- Holds the working parts of a high-purity gas regulator. Gas enters from below and leaves upward.
- Datum: where the tube axis (y, up) meets the poppet's axis (z, forward).
- Tubes, 12.7 × 0.9 mm, are orbital-welded on at y = ±30.
- The poppet's 3.5 mm stem reaches z = −9 and slides 1 mm further back. A 14 mm filter basket stands at z = −3.5.
- The seat's retainer has an M20 × 1 thread from z = 18 to 24, and seals at z = 14.
- A 41 mm metal foil seals at z = 28, over the outlet chamber.
- The bonnet clamps it by M45 × 1.5, at 80 N m.
- A bracket at z = −15 takes two M5 screws at x = ±10.
- 10 bar, 15 bar proof; 150 standard l/min; helium leakage 1 × 10⁻⁸ mbar l/s per joint; bores Ra 0.3 µm.
- 120 a year.

Nearly everything here shares the poppet's axis, so the body is turned from 65 mm 316L bar, then given flats, ports and mounting holes. The weld stubs are part of it, which saves two joints; but they reach 61 mm across their ends, past the 50 mm round, so they and the round between them are milled. They stand 7 mm out from flats 46 mm apart, and their 10.2 mm bores open to 10.9 mm at the ends to match the tube's wall.

The inlet narrows to 6.5 mm and enters a 14 mm well. The outlet is a 6 mm hole drilled down from the chamber, 14 mm off centre, which leaves 1 mm of metal beside the retainer's thread.

The foil seals on a ridge 0.3 mm wide and 39.5 mm across. The bonnet gives about 80 / (0.2 × 0.045) = 8.9 kN, or 240 MPa on the ridge; proof pressure lifts with only 1.8 kN.

A 3.6 mm guide leaves the stem 0.05 mm a side. The M20 thread is tapped 1.5 turns deeper than the retainer goes, so the retainer seats on its seal and not on the thread's end.

The model, in CadQuery:

```python
"""Large regulator body."""

import math
import cadquery as cq

DRILL_POINT = 0.3  # height of a 118 degree point, in diameters
M5_D, M5_P = 5, 0.8
SPARE_TURNS = 1.5  # of thread left beyond a screwed piece that must clamp
BODY_BACK, BODY_SCREWS, BODY_TAP = 15, 20, 8  # the back's distance from the tube axis; spacing and tapped depth of its two M5 holes
TUBE_D, TUBE_WALL = 12.7, 0.9  # 1/2 x 0.035 inch
SEAL_BORE = 10.2
WELD_END, WELD_STUB = 6, 7  # length over which a fitting has the tube's wall; of a regulator's stubs
D, FLATS, NECK, RIM, CHAMBER = 50, 46, 42.8, 41, 38
THREAD_D, THREAD_P = 45, 1.5
STUB_END = FLATS / 2 + WELD_STUB
SHOULDER, THREAD_FROM, THREAD_TO, FLOOR, LAND = 13, 15.5, 25, 24, 28
WELL, WELL_FLOOR, GUIDE = 14, -3.5, 3.6
WAY, OUTLET, OUTLET_Y = 6.5, 6, 14
RIM_BEAD_CREST, RIM_BEAD_H = 0.3, 0.5
SEAT_Z = 14
RETAINER_D, RETAINER_P, RETAINER_FROM = 20, 1, 18
POPPET_END, POPPET_TRAVEL = -9, 1
RETAINER_TAPPED = RETAINER_FROM - SPARE_TURNS * RETAINER_P


def turned(workplane, *points):
    """A turned piece about the workplane's Y, from (diameter, height) pairs."""
    half = workplane.polyline([(d / 2, z) for d, z in points]).close()
    return half.revolve(360, (0, 0, 0), (0, 1, 0))


foot = LAND - RIM_BEAD_H
middle = (CHAMBER + RIM) / 2
lead = THREAD_TO - 0.6 * THREAD_P

body = (
    cq.Workplane("XY", origin=(0, 0, -BODY_BACK))
    .circle(D / 2)
    .extrude(BODY_BACK + SHOULDER)
    .edges("%CIRCLE")
    .chamfer(0.8)
)
# Two flats that face Y
body = body.intersect(
    cq.Workplane("XY", origin=(0, 0, -BODY_BACK))
    .box(2 * D, FLATS, BODY_BACK + SHOULDER, centered=(True, True, False))
)

# Neck, outside thread with its lead-in, and rim
# with a ridge whose narrow crest beds in and seals metal to metal
top = turned(
    cq.Workplane("XZ"),
    (0, SHOULDER),
    (NECK, SHOULDER),
    (NECK, THREAD_FROM),
    (THREAD_D, THREAD_FROM),
    (THREAD_D, lead),
    (THREAD_D - 1.2 * THREAD_P, THREAD_TO),
    (RIM, THREAD_TO),
    (RIM, foot),
    (middle + RIM_BEAD_CREST, LAND),
    (middle - RIM_BEAD_CREST, LAND),
    (CHAMBER, foot),
    (CHAMBER, FLOOR),
    (0, FLOOR),
)
stubs = cq.Workplane("XZ").circle(TUBE_D / 2).extrude(STUB_END, both=True)
body = body.union(top).union(stubs)

# Retainer's thread, well and poppet's guide
well = turned(
    cq.Workplane("XZ"),
    (0, FLOOR),
    (RETAINER_D, FLOOR),
    (RETAINER_D, RETAINER_TAPPED),
    (RETAINER_D - RETAINER_P, RETAINER_TAPPED),
    (RETAINER_D - RETAINER_P, SEAT_Z),
    (WELL, SEAT_Z),
    (WELL, WELL_FLOOR),
    (GUIDE, WELL_FLOOR),
    (GUIDE, POPPET_END - POPPET_TRAVEL),
    (0, POPPET_END - POPPET_TRAVEL),
)
body = body.cut(well)

# Stubs' bores, opened at the end to the tube's wall, for the orbital weld
weld_bore = TUBE_D - 2 * TUBE_WALL
weld_floor = STUB_END - WELD_END
stub_bore = turned(
    cq.Workplane("XY"),
    (0, OUTLET_Y - DRILL_POINT * SEAL_BORE),
    (SEAL_BORE, OUTLET_Y),
    (SEAL_BORE, weld_floor - DRILL_POINT * (weld_bore - SEAL_BORE)),
    (weld_bore, weld_floor),
    (weld_bore, STUB_END),
    (0, STUB_END),
)
body = body.cut(stub_bore).cut(stub_bore.mirror("XZ"))

inlet = cq.Workplane("XZ").circle(min(WAY, SEAL_BORE) / 2).extrude(FLATS / 2)
outlet = turned(
    cq.Workplane("XZ", origin=(0, OUTLET_Y, 0)),
    (0, -DRILL_POINT * OUTLET),
    (OUTLET, 0),
    (OUTLET, FLOOR),
    (0, FLOOR),
)
body = body.cut(inlet).cut(outlet)

# Blind tapped holes, drilled three pitches deeper
tapped = BODY_TAP - BODY_BACK
drilled = tapped + 3 * M5_P
core = M5_D - M5_P
for x in (-BODY_SCREWS / 2, BODY_SCREWS / 2):
    screw_hole = turned(
        cq.Workplane("XZ", origin=(x, 0, 0)),
        (0, -BODY_BACK),
        (M5_D, -BODY_BACK),
        (M5_D, tapped),
        (core, tapped),
        (core, drilled),
        (0, drilled + DRILL_POINT * core),
    )
    body = body.cut(screw_hole)

result = body
```
